A marker whip stands beside our delivery robot's rear top corner, and this piece holds its hub off the body. Take the hub's axis as datum: it points straight out sideways, and the hub's flat inner face, 48 mm across, is at zero.

The body skin crosses the axis 39.5 mm further in. It is 3 mm ABS with a 16.5 mm hole along the axis. The skin isn't square to the axis: its outward normal leans 12.7 degrees to the rear and 6 degrees up. An M6 screw comes in through the hub, along the axis.

Passers-by will bend the whip: allow 5 N at its tip, 618 mm above the axis. It lives in rain and sun. Quantity: 60 a year.

The awkward feature is the foot, slanted to meet the skin. On a round piece the two leans come to a single tilt of 14 degrees, but the spigot stands askew on the foot, and a cutter held square to the foot can't reach under the side that overhangs. Turning and then milling round that is a lot of setting up for 60 pieces, while powder printing gives the slant for nothing. PA12 is tough enough for a knocked whip, and the piece is painted.

The body is a plain 42 mm cylinder, 3 mm inside the hub's edge all round. It is cut off along the skin's tangent plane, so the whole foot can be bonded. The tip load gives 5 x 618 = 3.1 N m; over the 42 mm foot, less the hole, that is about 0.4 MPa in the glue.

A 16 mm spigot runs through the skin's hole. It places the boss while the glue sets and reaches 7 mm past the outer surface. The outer end has an 8 mm bore, 14 mm deep, for a metal M6 insert, because the hub has to come off again and a thread in nylon would wear. The usual heat-set M6 insert asks for an 8 mm hole; a 7 mm bore would be 1 mm too narrow for it.

The part in FreeCAD (millimetres):

```python
"""Whip boss.

Z is the hub's axis and points out of the body, with the hub's inner face at 0; X points up along the whip, which leans 2 degrees to the rear.
The constants for the skin and the whip's place are in the robot's own axes: X forward, Y to the left, Z up.
"""

import math
import FreeCAD as App
import Part
from FreeCAD import Vector

CROWN_R, CROWN_X, CROWN_Y, CROWN_Z = 1600, 130, 218, 370  # the side's crown and its widest point
CREASES = [((-81, 525), (324, 410), 80), ((-127, 308), (329, 277), -100)]  # two points of each, and how far the crown beyond it shifts
WHIP_AT = (-221, 533)
WHIP_LEAN = 2
BOSS_D = 42
BOSS_SPIGOT = 16
WHIP_HUB_Y = 210


def rod(d, z0, z1):
    return Part.makeCylinder(d / 2, z1 - z0, Vector(0, 0, z0))


def facing(origin, normal, toward):
    """A placement with that normal as its z, whose x points as nearly as it can along `toward`."""
    z_dir = Vector(normal).normalize()
    x_dir = (toward - z_dir * toward.dot(z_dir)).normalize()
    return App.Placement(origin, App.Rotation(x_dir, z_dir.cross(x_dir), z_dir, "ZXY"))


def crowns():
    """Centre and radius of the left side's three fields: between, above and below the creases."""
    middle = Vector(CROWN_X, CROWN_Y - CROWN_R, CROWN_Z)
    balls = [(middle, CROWN_R)]
    for a, b, shift in CREASES:
        centre = middle + Vector(b[1] - a[1], 0, a[0] - b[0]).normalize() * shift
        on_crease = Vector(a[0], middle.y + math.sqrt(CROWN_R**2 - math.dist(a, (CROWN_X, CROWN_Z)) ** 2), a[1])
        balls.append((centre, (on_crease - centre).Length))
    return balls


def side_spot(x, z, side=1):
    """The placement that touches a side shell at (x, z)."""
    y, centre = min(((c.y + math.sqrt(r**2 - (x - c.x) ** 2 - (z - c.z) ** 2), c) for c, r in crowns()), key=lambda hit: hit[0])
    return facing(Vector(x, side * y, z), Vector(x - centre.x, side * (y - centre.y), z - centre.z), Vector(1, 0, 0))


WHIP_PLANE = facing(
    Vector(WHIP_AT[0], -WHIP_HUB_Y, WHIP_AT[1]),
    Vector(0, -1, 0),
    Vector(-math.sin(math.radians(WHIP_LEAN)), 0, math.cos(math.radians(WHIP_LEAN))),
)

foot = WHIP_PLANE.inverse() * side_spot(*WHIP_AT, -1)
inside = Part.makeBox(4 * BOSS_D, 4 * BOSS_D, BOSS_D, Vector(-2 * BOSS_D, -2 * BOSS_D, -BOSS_D))

boss = rod(BOSS_D, foot.Base.z - 10, 0)
boss = boss.cut(inside.transformed(foot.toMatrix()))
boss = boss.fuse(rod(BOSS_SPIGOT, foot.Base.z - 7, -1)).removeSplitter()
boss = boss.cut(rod(8, -14, 0))  # for a heat-set M6 insert

result = boss
Part.show(result)
```
